Landing gear on our farm drone is built from 18 x 1 mm aluminium tubes that meet at right angles in ten places. I want every joint made from two identical pieces that face each other across the plane of the tubes. Please design that piece.

Datum: the through tube's axis, at the point where the other tube meets it.

The second tube ends 9.25 mm from that axis. Both tubes have 3.4 mm cross holes, square to the plane of the joint: one at the datum, one 21 mm along the second tube. M3 x 30 button-head bolts with lock nuts 4 mm high go through them.

The hardest-worked joint pulls the second tube away with 190 N in a 3 g landing. Expect wet grass, fertiliser, 0 to 40 °C and knocks from stones.

Volume is 2,000 pieces a year, and the price must be low.

Two thousand identical pieces a year justify a mould, and glass-filled PA6 is stiff and tough enough for a clamp that gets knocked. The piece is half a tee, parted on the plane of the tubes, so the mould opens straight without slides.

The run is 44 mm long and the branch reaches 30 mm from its axis. Walls are 2.5 mm round the 18 mm tubes. Each half stops 0.25 mm short of the middle plane, so the bolts squeeze the tubes before the halves touch.

A tapered boss stands at each bolt, with its face 12 mm from the plane. Across two halves that is 24 mm, which leaves 6 mm of an M3 x 30 bolt for the 4 mm nut. The bosses also lengthen the bolt's bearing in the plastic to about 3 mm. If one bolt takes the whole 190 N, each half sees 95 / (3 × 3) = 11 MPa.

The ends lean 1.5 degrees for release, and 1 mm blends ease the inside corners.

The model, in build123d:

```python
"""Tee half. Two halves and two bolts through the tubes make a tee."""

from math import cos, hypot, radians, sin
from build123d import *

TUBE_D = 18
CLEAR = {3: 3.4, 4: 4.5, 5: 5.5}  # ISO 273 medium
TEE_D = 23
TEE_RUN = 44
TEE_BRANCH = 30
TEE_BOLT = 21
TEE_BOSS_D = 9
TEE_BOSS_H = 12
TEE_GAP = 0.25
TEE_BLEND = 1
UP = (Align.CENTER, Align.CENTER, Align.MIN)


def polar(r, angle):
    return r * cos(radians(angle)), r * sin(radians(angle))


def rod(d, z0, z1, places=((0, 0),), mode=Mode.ADD):
    with Locations(*[(x, y, z0) for x, y in places]):
        Cylinder(d / 2, z1 - z0, align=UP, mode=mode)


def facet(point, heading, lean):
    """A plane through a point. Its outer side looks toward heading (from +x, about z), raised by lean."""
    return Plane(point, z_dir=(*polar(cos(radians(lean)), heading), sin(radians(lean))))


def both_sides(*planes):
    return [*planes, *(Plane((-p.origin.X, p.origin.Y, p.origin.Z), z_dir=(-p.z_dir.X, p.z_dir.Y, p.z_dir.Z)) for p in planes)]


def faceted(planes, inset=0):
    """The solid behind all planes, each moved in by inset."""
    with BuildPart(mode=Mode.PRIVATE) as solid:
        Box(1400, 1400, 1400)
        for plane in planes:
            split(bisect_by=plane.offset(-inset), keep=Keep.BOTTOM)
    return solid.part


def tee_tubes(d, run, branch):
    with BuildPart(mode=Mode.PRIVATE) as tubes:
        Cylinder(d / 2, run, rotation=(0, 90, 0))
        Cylinder(d / 2, branch, rotation=(-90, 0, 0), align=UP)
    return tubes.part


ends = [facet((0, 0, TEE_GAP), 0, -90), facet((0, TEE_BRANCH, 0), 90, 1.5), *both_sides(facet((TEE_RUN / 2, 0, 0), 0, 1.5))]
with BuildPart() as tee:
    add(tee_tubes(TEE_D, 2 * TEE_RUN, 2 * TEE_BRANCH))
    with Locations((0, 0), (0, TEE_BOLT)):
        Cone(TEE_BOSS_D / 2 + 1, TEE_BOSS_D / 2, TEE_BOSS_H, align=UP)
    add(faceted(ends), mode=Mode.INTERSECT)
    fillet([e for e in tee.edges().filter_by(GeomType.ELLIPSE) if abs(abs((e @ 0.5).X) - (e @ 0.5).Y) < 0.01], TEE_BLEND)
    fillet([e for e in tee.edges().filter_by(GeomType.BSPLINE) if min(hypot((e @ 0.5).X, (e @ 0.5).Y - y) for y in (0, TEE_BOLT)) < TEE_BOSS_D / 2 + 0.5], TEE_BLEND)
    add(tee_tubes(TUBE_D, 2 * TEE_RUN, 2 * TEE_BRANCH), mode=Mode.SUBTRACT)
    rod(CLEAR[3], 0, TEE_BOSS_H, [(0, 0), (0, TEE_BOLT)], Mode.SUBTRACT)

result = tee.part
```
